- Frame of a station lifting a chuck under a circuit board.
- Datum: bench top, centre; x right, y rear, z up, in mm.
- Board rails: feet at z 91; M4 at y ±47.5, x ±53.975, ±60.325, ±76.2, ±85.725.
- Ram at (0, 0), dropping to z 5.5: upper bush 22 across, top z 89.5; lower bush 14, flange 30, face z 20, M3 on a 22 circle.
- Deck: guide pin 6, x 28.5; oil port, x −26.5; lead hole, (8, 45).
- Slide track: base z 26, y −28 to 2; M4 from below at (−30, −24), (24, −2).
- Spindle nut: y 0, z 52, face x −59.5, spigot 16, M3 on a 26 circle. Pointer there: M3 at y, z (−36.5, 69.1), (−43.2, 71.3). Dial 61, left of x −66; window above, x −77.
- End covers: screws x ±53.5, z 25 and 79.
- Lift 41 N; station under 3 kg; 100 yearly.

The rails, ram and spindle all need seats on one stiff frame, light enough for a 3 kg station. I sand cast it in A356. Cutting it from solid would turn most of a 5.5 kg block into chips, and 100 a year don't pay for a die.

- One core makes a tunnel from front to rear, through which the track goes in. Its filled corners hold the cover screws.
- Walls are 6 mm, the sides 7 mm as cast, with 1.2° of draft.
- Two wings carry the outer rail holes. The left one also holds the window over the dial.
- Rail seats are pads at the four corners. The top between them lies 0.5 mm lower, so a rail can't rock on its middle.
- A step 2.5 mm high squares the track as it slides in.
- Feet lift the floor to 18 mm, since the ram's end drops below it.

Stress relief comes before milling, so the bores stay in line.

The model, in CadQuery:

```python
"""Body."""

import math
import cadquery as cq

COARSE = {2.5: 0.45, 3: 0.5, 4: 0.7, 5: 0.8, 6: 1}
CLEAR = {2.5: 2.9, 3: 3.4, 4: 4.5}
CHIP_ROOM = 2  # pitches drilled beyond the tap
PIN_FIT = 0.03
SPAN, DEPTH, CORNER_R = 183, 122, 3
BOX_Z, WING_Z, DECK_Z, BOSS_Z, SEAT_Z = 18, 82, 86, 90, 91
AXIS_Z = (BOX_Z + DECK_Z) / 2
BOX_W, BOX_R, RIM, RIM_R = 124, 7, 1.5, 1
FRONT_Y, REAR_Y = -DEPTH / 2 - RIM, DEPTH / 2
DECK_X, SEAT_X, SEAT_Y = 46, 48, 38.5
SEAT_STEP, SEAT_MOUTH = 0.5, 5
BOSS_D, LUG_D, SPOT_D, SPOT_DEPTH = 50.5, 13.5, 32, 0.5
FOOT_W, FOOT_X, FOOT_Y = 13, 52.5, 54
COVER_HOLES = [(x, AXIS_Z + z) for z in (27, -27) for x in (-53.5, 53.5)]
HAUNCH_X, HAUNCH_Z = 64.5, 76.5  # under each wing
BLEND, DRAFT = 3, 1.2
WALL, SIDE_WALL, GUSSET = 6, 7, 9
STOCK, END_STOCK, PARTING_Z = 2.5, 4, 84.5
CEILING_Z, SPOT_Z = DECK_Z - WALL, BOX_Z + 2  # the deck's underside, and the spot faces under the floor
PAD_L, PAD_W, PAD_Y, PAD_Z = 78, 46, -7, 26  # seat of the track
NUT_X, NUT_SEAT_D = -59.5, 36
DIAL_ROOM_D, DIAL_ROOM_X = 64, -64.5
SEAT_TAP, COVER_TAP, SCREW_SPOT_D = 10.5, 7.5, 10  # the seats are tapped right through the wings
PORT_D = 10  # oil port over the spindle's tip and the slide that it pushes along the track
CARDS = (101.6, 114.3, 146.05, 165.1)  # probe cards of 4, 4.5, 5.75 and 6.5 inch
RAIL_IN = 6.35  # screw line to inner face
RAIL_XS = [(card + RAIL_IN) / 2 for card in CARDS]
RAIL_SCREW_Y = 47.5
SEAT_HOLES = [(side * x, y) for y in (-RAIL_SCREW_Y, RAIL_SCREW_Y) for side in (-1, 1) for x in RAIL_XS]
WEDGE_Y = -13
TRACK_W = 30
TRACK_HOLES = [(-30, -11), (24, 11)]
TRACK_SCREWS = [(x, WEDGE_Y + y) for x, y in TRACK_HOLES]
FENCE_Y = WEDGE_Y + TRACK_W / 2  # the step in the body that squares the track
BUSH_D = 22
LIP_T = 1.5
LIP_SEAT_D = 24.5
TAIL_ROOM_D, TAIL_SEAT_D, TAIL_PCD = 15, 32, 22
PIN_X = 28.5
PIN_D = 6
PIN_MOUTH = 7
SPIGOT_D = 16
NUT_PCD = 26
POINTER_ANGLE, POINTER_R = 72, 31.5  # its edge lies along the drum's front, ten divisions from the window's line
POINTER_W = 10
POINTER_FOOT = 52
POINTER_HOLES = [(r, POINTER_W / 2) for r in (40, 47)]
POINTER_SEAT = (POINTER_R + 4, POINTER_FOOT - 4.5)
POINTER_SEAT_W = 14
WINDOW_X, WINDOW_W, WINDOW_L, WINDOW_R = -77, 21, 38, 5.5
WINDOW_T = 2
WINDOW_LEDGE = 1.2
WINDOW_Z = SEAT_Z - SEAT_STEP - WINDOW_T
DISC_X = -26.5
DISC_D = 25.4
DISC_SCREW_Y = 8.5
GROMMET_AT = (8, 45)
GROMMET_D = 5
UP = (True, True, False)


def rod(d, z0, z1, places=((0, 0),)):
    return cq.Workplane(origin=(0, 0, z0)).pushPoints(places).circle(d / 2).extrude(z1 - z0)


def tapped(places, d, depth):
    """Tapped holes down from the places, each with the point of its drill."""
    r = (d - COARSE[d]) / 2
    end = depth + CHIP_ROOM * COARSE[d]
    hole = (
        cq.Workplane("XZ")
        .polyline([(0, 0), (d / 2, 0), (d / 2, -depth), (r, -depth), (r, -end), (0, -end - 0.6 * r)])
        .close()
        .revolve(360, (0, 0), (0, 1))
        .val()
    )
    return places.eachpoint(lambda place: hole.moved(place), True)


def on_spindle(x):
    """A place on the spindle's axis, with z pointing out toward the dial."""
    return cq.Workplane("ZY", origin=(x, 0, AXIS_Z))


def on_pointer(x):
    """The same, with x turned toward the pointer's edge."""
    angle = math.radians(POINTER_ANGLE)
    return cq.Workplane(cq.Plane((x, 0, AXIS_Z), (0, -math.sin(angle), math.cos(angle)), (-1, 0, 0)))


def box_half(z):
    return BOX_W / 2 - (WING_Z - z) * math.tan(math.radians(DRAFT))


def mirrored(corners):
    return corners + [(-x, y, r) for x, y, r in reversed(corners)]


def outline(corners):
    """A face through corners (x, y, radius)."""
    face = cq.Face.makeFromWires(cq.Wire.makePolygon([cq.Vector(x, y, 0) for x, y, r in corners], close=True))
    for x, y, r in corners:
        if r:
            corner = min(face.Vertices(), key=lambda v: math.dist(v.toTuple(), (x, y, 0)))
            face = face.fillet2D(r, [corner])
    return cq.Sketch().face(face.outerWire())


def rounded(width, height, r):
    return cq.Sketch().rect(width, height).vertices().fillet(r)


RIM_OUTLINE = mirrored([(box_half(BOX_Z), BOX_Z, BOX_R), (box_half(DECK_Z), DECK_Z, BOX_R)])


def make_casting():
    """The outside of the body as cast, with stock on wings, boss, feet and ends."""
    top = SEAT_Z + STOCK
    slope_x = DECK_X + (SEAT_X - DECK_X) * (top - DECK_Z) / (SEAT_Z - DECK_Z)
    end, lean = REAR_Y + END_STOCK, math.tan(math.radians(DRAFT))
    section = outline(mirrored([(box_half(BOX_Z), BOX_Z, BOX_R), (box_half(HAUNCH_Z - 2), HAUNCH_Z - 2, BLEND), (HAUNCH_X, HAUNCH_Z, 2),
                                (HAUNCH_X + (WING_Z - HAUNCH_Z) * lean, WING_Z, BLEND), (SPAN / 2, WING_Z, 2.5),
                                (SPAN / 2 - (top - WING_Z) * lean, top, 0), (slope_x, top, 0), (DECK_X, DECK_Z, BLEND)]))
    casting = cq.Workplane("XZ", origin=(0, end + RIM, 0)).placeSketch(section).extrude(2 * (end + RIM))
    boss = (
        cq.Sketch()
        .circle(BOSS_D / 2)
        .push([(PIN_X, 0)])
        .circle(LUG_D / 2)
        .reset()
        .push([(DISC_X, 0)])
        .circle(DISC_D / 2)
        .reset()
        .clean()
        .vertices()
        .filter(lambda v: abs(v.Center().y) > 1)
        .fillet(6)
    )
    casting = casting.union(
        cq.Workplane(origin=(0, 0, DECK_Z)).placeSketch(boss).extrude(BOSS_Z + STOCK - DECK_Z, taper=10)
    )
    casting = casting.edges(
        cq.selectors.BoxSelector((-DECK_X, -BOSS_D, DECK_Z - 0.1), (DECK_X, BOSS_D, DECK_Z + 0.1), boundingbox=True)
    ).fillet(4)
    soles = (
        cq.Sketch()
        .rarray(2 * FOOT_Y, 2 * FOOT_X, 2, 2)
        .rect(FOOT_W, FOOT_W)
        .reset()
        .vertices()
        .fillet(4)
    )
    feet = (
        cq.Workplane("YX", origin=(0, 0, BOX_Z + WALL - 1))
        .placeSketch(soles)
        .extrude(BOX_Z + WALL - 1 + STOCK, taper=2.5)
    )
    casting = (
        casting.union(feet)
        .edges()
        .filter(
            lambda e: abs(abs(e.Center().y) - FOOT_Y) < FOOT_W / 2 + 0.1
            and BOX_Z - 0.1 < e.Center().z < BOX_Z + WALL - 1
        )
        .fillet(BLEND)
    )
    side = [(end - abs(z - PARTING_Z) * lean, z) for z in (-STOCK, PARTING_Z, top)]
    ends = (
        cq.Workplane("YZ", origin=(-SPAN, 0, 0))
        .polyline(side + [(-y - RIM, z) for y, z in reversed(side)])
        .close()
        .extrude(2 * SPAN)
    )
    return casting.intersect(ends)


def make_tunnel():
    """The cored room from front to rear; its filled corners take the cover screws."""
    x, low, high = box_half(AXIS_Z) - SIDE_WALL, BOX_Z + WALL, CEILING_Z
    section = outline(mirrored([(x - GUSSET, low, 4), (x, low + GUSSET, 4), (x, high - GUSSET, 4), (x - GUSSET, high, 4)]))
    pad = (
        cq.Workplane(origin=(0, PAD_Y, low))
        .placeSketch(rounded(PAD_L, PAD_W, 5))
        .extrude(PAD_Z + STOCK - low, taper=3)
    )
    return (
        cq.Workplane("XZ", origin=(0, REAR_Y + 10, 0))
        .placeSketch(section)
        .extrude(2 * (REAR_Y + 10))
        .cut(pad)
        .edges(
            cq.selectors.BoxSelector(
                (-PAD_L, -DEPTH / 2, low - 0.1), (PAD_L, DEPTH / 2, low + 0.1), boundingbox=True
            )
        )
        .fillet(2)
    )


casting, tunnel, rim = make_casting(), make_tunnel(), outline(RIM_OUTLINE)
body = (
    casting.intersect(cq.Workplane().box(SPAN, DEPTH, SEAT_Z, centered=UP).edges("|Z").fillet(CORNER_R))
    .union(cq.Workplane("XZ", origin=(0, -DEPTH / 2, 0)).placeSketch(rim).extrude(RIM))
    .faces("<Y")
    .edges()
    .fillet(RIM_R)
    .cut(tunnel)
)

# Track seat and its fence, relief between the rail seats, top of the boss
body = (
    body.cut(cq.Workplane(origin=(0, FENCE_Y - PAD_W / 2, PAD_Z)).box(PAD_L + 2, PAD_W, 5, centered=UP))
    .cut(cq.Workplane(origin=(0, 0, SEAT_Z - SEAT_STEP)).box(SPAN + 2, 2 * SEAT_Y, 5, centered=UP))
    .cut(cq.Workplane(origin=(0, 0, BOSS_Z)).box(2 * DECK_X, DEPTH, 5, centered=UP))
)

# Bores in the deck
body = body.cut(rod(SPOT_D, BOSS_Z, BOSS_Z - SPOT_DEPTH)).cut(rod(LIP_SEAT_D, BOSS_Z, BOSS_Z - SPOT_DEPTH - LIP_T))
for x, y, d in [(0, 0, BUSH_D), (DISC_X, 0, PORT_D), (*GROMMET_AT, GROMMET_D)]:
    body = body.cut(rod(d, BOSS_Z, CEILING_Z, [(x, y)]))
boss_top = cq.Workplane(origin=(0, 0, BOSS_Z))
body = (
    body.copyWorkplane(boss_top)
    .pushPoints([(PIN_X, 0)])
    .cskHole(PIN_D - PIN_FIT, PIN_MOUTH, 90, BOSS_Z - CEILING_Z)
)
body = body.cut(tapped(boss_top.pushPoints([(DISC_X, DISC_SCREW_Y), (DISC_X, -DISC_SCREW_Y)]), 2.5, COVER_TAP))

# M4 holes of the rail seats
seats = cq.Workplane(origin=(0, 0, SEAT_Z))
body = body.copyWorkplane(seats).pushPoints(SEAT_HOLES).cskHole(4, SEAT_MOUTH, 90, 1)
body = body.cut(tapped(seats.pushPoints(SEAT_HOLES), 4, SEAT_TAP))

# Window
window = cq.Workplane(origin=(WINDOW_X, 0, WINDOW_Z))
body = body.cut(window.placeSketch(rounded(WINDOW_W, WINDOW_L, WINDOW_R)).extrude(WINDOW_T)).cut(
    window.placeSketch(
        rounded(WINDOW_W - 2 * WINDOW_LEDGE, WINDOW_L - 2 * WINDOW_LEDGE, WINDOW_R - WINDOW_LEDGE)
    ).extrude(WING_Z - 1 - WINDOW_Z)
)

# Seat of the spindle nut and room for the dial
body = (
    body.cut(on_spindle(DIAL_ROOM_X).circle(DIAL_ROOM_D / 2).extrude(SPAN))
    .cut(on_spindle(NUT_X).circle(NUT_SEAT_D / 2).extrude(SPAN))
    .cut(on_spindle(NUT_X).circle(SPIGOT_D / 2).extrude(-WALL))
    .cut(on_spindle(NUT_X).polarArray(NUT_PCD / 2, 0, 360, 3).circle(3 / 2).extrude(-WALL))
)

# Seat of the pointer
body = body.cut(
    on_pointer(NUT_X)
    .center(sum(POINTER_SEAT) / 2, POINTER_W / 2)
    .slot2D(POINTER_SEAT[1] - POINTER_SEAT[0] + POINTER_SEAT_W, POINTER_SEAT_W)
    .extrude(WALL)
).cut(tapped(on_pointer(NUT_X).pushPoints(POINTER_HOLES), 3, COVER_TAP))

# Threads for nameplate and rear plate
body = body.cut(tapped(cq.Workplane("XZ", origin=(0, FRONT_Y, 0)).pushPoints(COVER_HOLES), 3, COVER_TAP)).cut(
    tapped(cq.Workplane("ZX", origin=(0, REAR_Y, 0)).pushPoints([(z, x) for x, z in COVER_HOLES]), 4, COVER_TAP)
)

# Spot-faced holes for the track screws
body = body.cut(rod(CLEAR[4], BOX_Z, PAD_Z, TRACK_SCREWS)).cut(rod(SCREW_SPOT_D, BOX_Z, SPOT_Z, TRACK_SCREWS))

# Seat of the tail bush
body = (
    body.cut(rod(TAIL_SEAT_D, BOX_Z, SPOT_Z))
    .cut(rod(TAIL_ROOM_D, BOX_Z, PAD_Z + STOCK))
    .cut(
        cq.Workplane(origin=(0, 0, BOX_Z))
        .polarArray(TAIL_PCD / 2, 90, 360, 3)
        .circle(3 / 2)
        .extrude(PAD_Z + STOCK - BOX_Z)
    )
)

result = body
```
